In a servo, this idler turns on a fixed 1.5 mm steel pin that rises from a tower, and it passes 0.09 N m at stall. Taking heights from the gear deck and distances from the pin's axis, the tower lies within 3.65 mm up to 2.9, and a 3.2 mm boss on it carries the gear at 6.2; a large wheel turns below, its top at 1.5. An eight-tooth pinion (module 0.45, shift +0.35, up to 4.2) drives the gear 4.25 to 1, and the gear drives a 26-tooth wheel (module 0.55, shift +0.1, height 9.35 to 12.25) 3.25 to 1, both on one axis 9.6 mm away, with a 7.9 mm pinion between them. All teeth are 20 degrees, the cover's pin socket starts at 12.4, the train is greased, and the yearly need is 100,000.

The two meshes lie far apart in height, so the gear is a 34-tooth wheel low down, a plain 6 mm hub, and an 8-tooth pinion at the top. The pinion's teeth carry 0.09 N m / 2.26 mm = 40 N at stall. I estimate up to 70 MPa in the roots. That is too much for acetal at 65, so the gear is moulded in PA6-GF30, which bears about 105 when damp.

The wheel is 2 mm wide and runs 0.35 mm above the wheel below. To sit that low it must surround the tower, so its underside has a cup 8 mm across and 1.35 mm deep. A crown 10 mm across restores thickness above the cup.

A narrower recess takes the boss, and the gear rests on the boss's end. From there the 1.55 mm bore guides it over 6 mm of pin. The pinion ends at 12.25, which leaves 0.15 mm of float under the cover. Three pin gates fill the wheel evenly.

The part in CadQuery (millimetres):

```python
"""Second gear. Origin: the wheel's underside."""

import math
import cadquery as cq

DRAFT = 0.5
EDGE = 0.3
INSIDE_R = 0.4
LEAD_IN = 0.3
FINE_LEAD_IN = 0.2
FIRST_MESH = dict(module=0.45, pinion=8, wheel=34, centres=9.6, shift=0.35, addenda=(0.9, 0.9), backlash=0.07)
SECOND_MESH = dict(module=0.55, pinion=8, wheel=26, centres=9.6, shift=0.4, addenda=(0.9, 0.9), backlash=0.04)
PRESSURE_ANGLE = 20
TIP_CLEARANCE, ROOT_ROUND = 0.3, 0.55  # in modules; the second is the height at which a root's round meets the flanks
ALPHA = math.radians(PRESSURE_ANGLE)


def involute(angle):
    return math.tan(angle) - angle


def teeth_of(module, pinion, wheel, centres, shift, addenda, backlash):
    """Pinion and wheel. The wheel takes the rest of the shift that the centres ask for, and each root clears the other's tips."""
    counts = pinion, wheel
    working = math.acos(module * sum(counts) * math.cos(ALPHA) / (2 * centres))
    shifts = shift, sum(counts) * (involute(working) - involute(ALPHA)) / (2 * math.tan(ALPHA)) - shift
    tips = [module * (counts[k] / 2 + shifts[k] + addenda[k]) for k in (0, 1)]
    return [(module, counts[k], shifts[k], tips[k], centres - tips[1 - k] - module * TIP_CLEARANCE, backlash / 2) for k in (0, 1)]


SECOND_WHEEL = teeth_of(**FIRST_MESH)[1]
SECOND_PINION = teeth_of(**SECOND_MESH)[0]
DECK_TOP = 23
GEAR_BORE = 1.55
TOWER_TOP = 25.9
FIRST_FACE, SECOND_FACE, OUTPUT_FACE, THIRD_FACE, WHEEL_GAP, WHEEL_ROOM = 1.2, 2, 4.8, 2.9, 0.35, 0.3
FIRST_LEVEL = DECK_TOP + WHEEL_ROOM
SECOND_LEVEL = FIRST_LEVEL + FIRST_FACE + WHEEL_GAP
OUTPUT_LEVEL = SECOND_LEVEL + SECOND_FACE + WHEEL_GAP  # the first and third pinions meet here, end to end
OUTPUT_TOP = OUTPUT_LEVEL + OUTPUT_FACE
THIRD_TOP = OUTPUT_TOP + WHEEL_GAP + THIRD_FACE  # and the end of the second pinion
SECOND_RECESS, SECOND_SEAT, TOWER_RECESS, CROWN_D, CROWN_HEIGHT, SECOND_HUB = 3.6, 29.2, 8, 10, 0.5, 6
DISH_DRAFT = 10
SECOND_GATES = 11.2
GATES = 3
GATE_D = 0.7
GATE_DIMPLE = 1.7
GATE_DIMPLE_DEPTH = 0.3


def lean(height, angle=DRAFT):
    """How far a drafted wall leans over this height."""
    return height * math.tan(math.radians(angle))


def polar(radius, angle):
    return radius * math.cos(math.radians(angle)), radius * math.sin(math.radians(angle))


def rounds(body, *places):
    """The round edges at these heights and of about these radii."""
    return body.edges("%CIRCLE").filter(
        lambda edge: any(abs(edge.Center().z - z) < 0.01 and abs(edge.radius() - radius) < 0.1 for z, radius in places)
    )


def socket(z, diameter, depth, lead_in=LEAD_IN, draft=0.0):
    """A round seat that runs up from this height, with a lead-in at its mouth."""
    r = diameter / 2
    return (
        cq.Workplane("XZ", origin=(0, 0, z))
        .polyline([(0, 0), (r + lead_in, 0), (r, lead_in), (r - lean(depth - lead_in, draft), depth), (0, depth)])
        .close()
        .revolve(360, (0, 0), (0, 1))
    )


def toothed(z, gear, gap_first=False):
    """An involute spur gear's outline with full round roots, and a tooth or a gap on its x axis."""
    module, teeth, shift, tip, root, thinning = gear
    base, start = module * teeth / 2 * math.cos(ALPHA), root + module * ROOT_ROUND
    radii = [start + (tip - start) * (k / 5) ** 1.5 for k in range(6)]

    def half_tooth(radius):
        on_pitch = (math.pi / 2 + 2 * shift * math.tan(ALPHA) - thinning / module) / teeth
        return math.degrees(on_pitch + involute(ALPHA) - involute(math.acos(min(base / radius, 1))))

    step, low, high = 360 / teeth, half_tooth(start), half_tooth(tip)
    first = step * 0.5 * gap_first
    outline = cq.Workplane("XY", origin=(0, 0, z)).moveTo(*polar(start, first - low))
    for k in range(teeth):
        middle = first + step * k
        rising = [polar(r, middle - half_tooth(r)) for r in radii]
        falling = [polar(r, middle + half_tooth(r)) for r in reversed(radii)]
        outline = (
            outline.spline(rising[1:], includeCurrent=True)
            .threePointArc(polar(tip, middle), polar(tip, middle + high))
            .spline(falling[1:], includeCurrent=True)
            .threePointArc(polar(root, middle + step / 2), polar(start, middle + step - low))
        )
    return outline.close()


def gate_dimples(ring):
    """Dimples in a wheel's face; the stub of a torn gate stands in each, no higher than that face."""
    gates = cq.Workplane("XY").polarArray(ring / 2, 0, 360, GATES)
    stubs = cq.Workplane("XY").polarArray(ring / 2, 0, 360, GATES).circle(GATE_D / 2).extrude(GATE_DIMPLE_DEPTH)
    return gates.circle(GATE_DIMPLE / 2).extrude(GATE_DIMPLE_DEPTH, taper=DISH_DRAFT).cut(stubs)


z = SECOND_LEVEL
crown, cup = SECOND_FACE + CROWN_HEIGHT, TOWER_TOP + WHEEL_ROOM - z
hub = cq.Workplane("XY").workplane(offset=crown).circle(SECOND_HUB / 2).extrude(OUTPUT_TOP - z - crown, taper=DRAFT)
gear = (
    toothed(0, SECOND_WHEEL, gap_first=True)
    .extrude(SECOND_FACE)
    .union(cq.Workplane("XY").circle(CROWN_D / 2).extrude(crown))
    .union(hub)
)
gear = rounds(gear, (SECOND_FACE, CROWN_D / 2), (crown, SECOND_HUB / 2)).fillet(INSIDE_R)
gear = gear.union(toothed(OUTPUT_TOP - z, SECOND_PINION).extrude(THIRD_TOP - OUTPUT_TOP))
gear = gear.cut(socket(0, TOWER_RECESS, cup, FINE_LEAD_IN))
gear = rounds(gear, (cup, TOWER_RECESS / 2)).fillet(EDGE)
gear = (
    gear.cut(socket(cup, SECOND_RECESS, SECOND_SEAT - z - cup, draft=DRAFT))
    .cut(socket(SECOND_SEAT - z, GEAR_BORE, THIRD_TOP - SECOND_SEAT, LEAD_IN))
    .cut(gate_dimples(SECOND_GATES))
)

result = gear
```
